- Holds a small brake solenoid, hanging under it, above the brake pin of a robot joint.
- Datum: the solenoid's axis.
- Two pillars with M3 threads, 9.5 mm to each side; each is a hexagon of 5 mm across flats that also runs down beside the solenoid.
- Solenoid: body 12 mm along the line of the pillars and 10 mm across it. Its M6 × 0.5 bush is 5 mm long, with two flats 5 mm apart that face across that line. A 2 mm nut goes on top.
- The body must not turn against the pillars.
- Push: up to 3 N along the axis.
- A housing wall of 37 mm radius stands on one side, its centre 30 mm from the datum.
- 4,800 a year.

The load is tiny; the real task is to keep the solenoid from turning. Its corners lie 7.8 mm from the axis and the pillars begin at about 6.6 mm, so a body that turned would hit them. The middle hole therefore copies the bush: 6.2 mm round with flats 5.1 mm apart. The body can then turn by less than 2° and stays clear.

The plate is a 26 × 9 mm slot shape with 3.4 mm holes for the two screws, and its round ends keep it off the curved wall. It is 2 mm thick, so plate and nut use 4 of the bush's 5 mm. Beside the hole 3.9 mm of width remains, and 3 N bends it with 14 N·mm, or 5 MPa.

Laser-cut 304 sheet needs no bending, tapping or coating.

The part in FreeCAD (millimetres):

```python
"""Solenoid plate."""

import math

import FreeCAD as App
import Part
from FreeCAD import Vector

CLEAR = {1.6: 1.8, 2: 2.4, 3: 3.4, 5: 5.5, 6: 6.6}
BUSH_D = 6
BUSH_FLATS = 5
BUSH_PLAY = 0.1
SOLENOID_SPAN, SOLENOID_PLATE_W, SOLENOID_PLATE_T = 19, 9, 2


def pair(span):
    return [Vector(0, side * span / 2, 0) for side in (-1, 1)]


def round_ended(x, y, end):
    """Face with straight sides at +-x, up to +-y, and arcs out to +-end."""
    a, b = Vector(x, -y, 0), Vector(x, y, 0)
    c, d = Vector(-x, y, 0), Vector(-x, -y, 0)
    edges = [
        Part.LineSegment(a, b).toShape(),
        Part.Arc(b, Vector(0, end, 0), c).toShape(),
        Part.LineSegment(c, d).toShape(),
        Part.Arc(d, Vector(0, -end, 0), a).toShape(),
    ]
    return Part.Face(Part.Wire(edges))


def bush_outline(play=0):
    r = BUSH_D / 2 + play
    x = (BUSH_FLATS + play) / 2
    return round_ended(x, math.sqrt(r**2 - x**2), r)


length = SOLENOID_SPAN + 7
outline = round_ended(SOLENOID_PLATE_W / 2, (length - SOLENOID_PLATE_W) / 2, length / 2)
plate = outline.extrude(Vector(0, 0, SOLENOID_PLATE_T))
for p in pair(SOLENOID_SPAN):
    plate = plate.cut(Part.makeCylinder(CLEAR[3] / 2, SOLENOID_PLATE_T, p))
plate = plate.cut(bush_outline(BUSH_PLAY).extrude(Vector(0, 0, SOLENOID_PLATE_T)))

result = plate
Part.show(result)
```
